A wall box for solar wiring needs its hinged front, 30,000 a year, for shaded outdoor walls at IP65. Measured from the box's centre, the base's rim is 200 mm square and carries a sealing tongue 1.6 wide and 1 high; its middle line runs at 96.5 and steps in to 84 round each corner, with radii of about 5.4. It must squeeze a sponge cord, 3 wide and 4 high, by 25 to 40 %. Two curved lugs on the rim, 1.2 wide and 1 high, lie at radius 6.2 about the points 91 left and 91 up, and 91 right and 91 down, and should guide the part as it shuts. Hinge leaves (left wall) and latch keepers (right) each take two M4 screws 16 apart, centred 55 above and below the middle, 13 from the rim. The screws run into steel nut plates inside, where a rubber washer 11 across seals round each hole. Each keeper is pulled with up to 230 N. Devices stand 16 mm proud of the base's rim.

The part is a shallow tray, so I mould it in flame-retardant ABS with 3 mm walls and 1 degree of draft. It is 22 deep, which leaves 19 inside and 3 mm over the devices.

A 3 mm wall can't hold a 3 mm groove, so a band 5 mm deep widens the rim to 200. The groove follows the tongue and is 3.5 deep with a chamfered mouth. With the rims met, the cord is left 2.5 mm, a squeeze of 37 %; with 0.5 mm between them it is still 25 %.

The corners outside the groove would be solid lumps that sink, so round wells core them down to a 3 mm front. Shallow pockets round these wells take the lugs with about 0.4 mm of play. The wells leave a skin of 1.3 mm outside, but 5 to 6 mm of wall toward the room, under the groove. That wall can still dimple the front, so the mould needs a textured face there to hide it.

The eight 4.3 mm screw holes are drilled in a jig after moulding, so the mould needs no slides. Four low discs mark the front's corners.

CAD program (build123d, mm):

```python
"""Lid. Its front lies on z = 0 and its rim at z = 22; on the box, x points right and y down."""

from build123d import *

RIM, BODY, WALL, DRAFT = 200, 194, 3, 1
LID_D = 22
LID_BAND = 5
WELL_AT = 91
WELL_D = 9.6
TOWER_R = 9.5
DISC_AT, DISC_D = 90, 11
SEAL_OUT = 2.5
GROOVE_W = 3
GROOVE_DEPTH = 3.5
FITTING_Y = 55
SCREW_X, SCREW_PITCH, SCREW_HOLE = -13, 16, 4.3
HINGE_Z = 7
DOWN = (Align.CENTER, Align.CENTER, Align.MAX)


def corners(at):
    return GridLocations(2 * at, 2 * at, 2, 2)


def room_outline(grow):
    """The inside of the case, passing within the four corner towers."""
    half, tower = BODY / 2 - WALL + grow, TOWER_R - grow
    with BuildSketch() as outline:
        Rectangle(2 * half, 2 * half)
        with corners(WELL_AT + 20):
            RectangleRounded(40 + 2 * tower, 40 + 2 * tower, tower - 1.5, mode=Mode.SUBTRACT)
        fillet([v for v in outline.vertices() if max(abs(v.X), abs(v.Y)) > half - 0.01], 2.8 + grow)
    return outline.sketch


def seal_band(width):
    with BuildSketch() as band:
        add(room_outline(SEAL_OUT + width / 2))
        add(room_outline(SEAL_OUT - width / 2), mode=Mode.SUBTRACT)
    return band.sketch


def case_room(depth):
    with BuildPart() as room:
        with BuildSketch(Plane.XY.offset(depth)):
            add(room_outline(0))
        extrude(amount=WALL - depth, taper=DRAFT)
        fillet(room.edges().group_by(Axis.Z)[0], 0.7)
    return room.part


def case_half(depth, band):
    """The tray that base and lid share: floor on z = 0, a band round the rim."""
    with BuildPart() as tray:
        with BuildSketch(Plane.XY.offset(depth)):
            RectangleRounded(BODY, BODY, BODY / 2 - WELL_AT)
        extrude(amount=-depth, taper=DRAFT)
        fillet(tray.edges().group_by(Axis.Z)[0], 1)
        with BuildSketch(Plane.XY.offset(depth)):
            RectangleRounded(RIM, RIM, RIM / 2 - WELL_AT)
        extrude(amount=-band, taper=DRAFT)
        add(case_room(depth), mode=Mode.SUBTRACT)
    return tray.part


def seats(depth, side):
    """Frames of the two fittings on the left (-1) or right (1) wall of a tray."""
    turn = Rot(0, 0, 90 - 90 * side) * Rot(0, 90 + DRAFT, 0) * Rot(0, 0, 180)
    return [Pos(side * (BODY / 2 + HINGE_Z), y, depth) * turn * Pos(0, 0, -HINGE_Z) for y in (FITTING_Y, -FITTING_Y)]


def screw_pairs(pads):
    return [pad * Pos(0, s * SCREW_PITCH / 2) for pad in pads for s in (1, -1)]


LID_PADS = [s * Pos(SCREW_X, 0) for side in (-1, 1) for s in reversed(seats(LID_D, side))]
LID_HOLES = [(at, SCREW_HOLE) for at in screw_pairs(LID_PADS)]
holes = LID_HOLES

with BuildPart() as lid:
    add(case_half(LID_D, LID_BAND))
    with BuildSketch(Plane.XY.offset(LID_D)):  # gasket groove, with a lead-in
        add(seal_band(GROOVE_W))
    extrude(amount=-GROOVE_DEPTH, mode=Mode.SUBTRACT)
    chamfer(lid.edges(Select.LAST).group_by(Axis.Z)[-1], 0.3)
    with BuildSketch(Plane.XY.offset(LID_D)):  # corner pockets
        RectangleRounded(RIM - 4.2, RIM - 4.2, 6)
        add(room_outline(SEAL_OUT + GROOVE_W / 2 + 1), mode=Mode.SUBTRACT)
        with corners(WELL_AT + 2):
            Rectangle(13.2, 13.2, mode=Mode.INTERSECT)
    extrude(amount=-2.5, mode=Mode.SUBTRACT)
    with BuildSketch(Plane.XY.offset(LID_D)):
        with corners(WELL_AT):
            Circle(WELL_D / 2 - 0.1)
    extrude(amount=WALL - LID_D, taper=DRAFT, mode=Mode.SUBTRACT)
    with corners(DISC_AT):  # raised discs on the front
        Cylinder(DISC_D / 2, 0.5, align=DOWN)
    for at, d in holes:
        with Locations(at):
            Cylinder(d / 2, 3 * WALL, mode=Mode.SUBTRACT)

result = lid.part
```
